- Keeps falling chips and dust off the guide and screw of a linear slide.
- Heights are from the machine bed, widths from the slide's middle.
- It rests at 60 mm height on two end pieces only, each 83 mm wide, on M4 threads at ±37 mm, 757 mm apart lengthwise. A housing wall stands 5.5 mm before the first pair.
- One end piece has a crown to 63.5 mm height, 48 mm wide on top and 57 mm at its foot.
- The moving table passes inside: 76 mm wide to 58.5 mm height, with screw heads to 60.5 mm within ±26 mm.
- The table also passes underneath at 45.5 mm height and rises outside in two wings, 90 mm apart.
- A load plate may span the wings at 68 mm.
- 600 a year.

The table moves on three sides of this lid, so the section is a matter of gaps. Shoulders with their underside at 60 mm clear the table by 1.5. A raised crown, underside at 64, clears the screw heads by more than 2.5 and stays 2 mm below the load plate. Skirts come down to 47.5 mm, 2 mm above the table, and at 88 mm overall width they pass the wings with 1 mm each side.

One constant section, 460 m a year, suits an extrusion in 6063, sawn to 767 mm, drilled for four screws and anodised. The wall is 2 mm.

Crown and skirts also make it a beam. With a second moment of about 5,000 mm⁴ it sags less than 0.1 mm under its own weight over 757 mm, but a hand pressing with 60 N at the middle will make it touch the table. Two bands of five shallow grooves run along the crown.

The part in build123d (millimetres):

```python
"""Cover. Extruded lid with a raised, grooved crown. Origin on its seat, 60 mm above the machine bed, at the end by the housing wall."""

import math
from build123d import *

CLEAR = {3: 3.4, 4: 4.5, 6: 6.6}
EDGE = 0.5
RAIL_L = 740
HOUSING_L = 87
WALL_Y = 73
END_T = 13
COVER_W, COVER_T, SKIRT_Z, SHOULDER_Z, CROWN_Z = 88, 2, 47.5, 62, 66
CROWN_W, CROWN_FOOT_W = 52, 63
GROOVE_X, GROOVE_PITCH, GROOVE_N, GROOVE_W, GROOVE_DEPTH = 11.5, 2, 5, 1.2, 0.25
COVER_SCREW_X = 37
COVER_SCREW_IN = 5
SEAT_Z = SHOULDER_Z - COVER_T
RAIL_END = HOUSING_L + RAIL_L
LENGTH = RAIL_END + END_T
COVER_L = LENGTH - WALL_Y
DOWN = (Align.CENTER, Align.CENTER, Align.MAX)


def pair(x, y=0):
    return [(-x, y), (x, y)]


def mirrored(half):
    return half + [(-x, z) for x, z in reversed(half)]


COVER_HOLES = pair(COVER_SCREW_X, COVER_SCREW_IN) + pair(COVER_SCREW_X, COVER_L - COVER_SCREW_IN)


def top(z):
    return Plane.XY.offset(z)


def holes(face, spots, d, depth, lead_in=0):
    with Locations(face), Locations(*spots):
        Cylinder(d / 2, depth, align=DOWN, mode=Mode.SUBTRACT)
        if lead_in:
            Cone(d / 2, d / 2 + lead_in, lead_in, align=DOWN, mode=Mode.SUBTRACT)


def cover_section():
    inset = COVER_T * math.tan(math.atan2(CROWN_Z - SHOULDER_Z, (CROWN_FOOT_W - CROWN_W) / 2) / 2)
    side = COVER_W / 2
    half = [(CROWN_W / 2 - inset, CROWN_Z - COVER_T), (CROWN_FOOT_W / 2 - inset, SEAT_Z), (side - COVER_T, SEAT_Z), (side - COVER_T, SKIRT_Z),
            (side, SKIRT_Z), (side, SHOULDER_Z - EDGE), (side - EDGE, SHOULDER_Z), (CROWN_FOOT_W / 2, SHOULDER_Z), (CROWN_W / 2, CROWN_Z)]
    for k in reversed(range(GROOVE_N)):
        x = GROOVE_X + k * GROOVE_PITCH
        half += [(x + GROOVE_W / 2, CROWN_Z), (x, CROWN_Z - GROOVE_DEPTH), (x - GROOVE_W / 2, CROWN_Z)]
    return mirrored([(x, z - SEAT_Z) for x, z in half])


with BuildPart() as cover:
    with BuildSketch(Plane.XZ):
        Polygon(*cover_section(), align=None)
    extrude(amount=-COVER_L)
    holes(top(COVER_T), COVER_HOLES, CLEAR[4], COVER_T)

result = cover.part
```
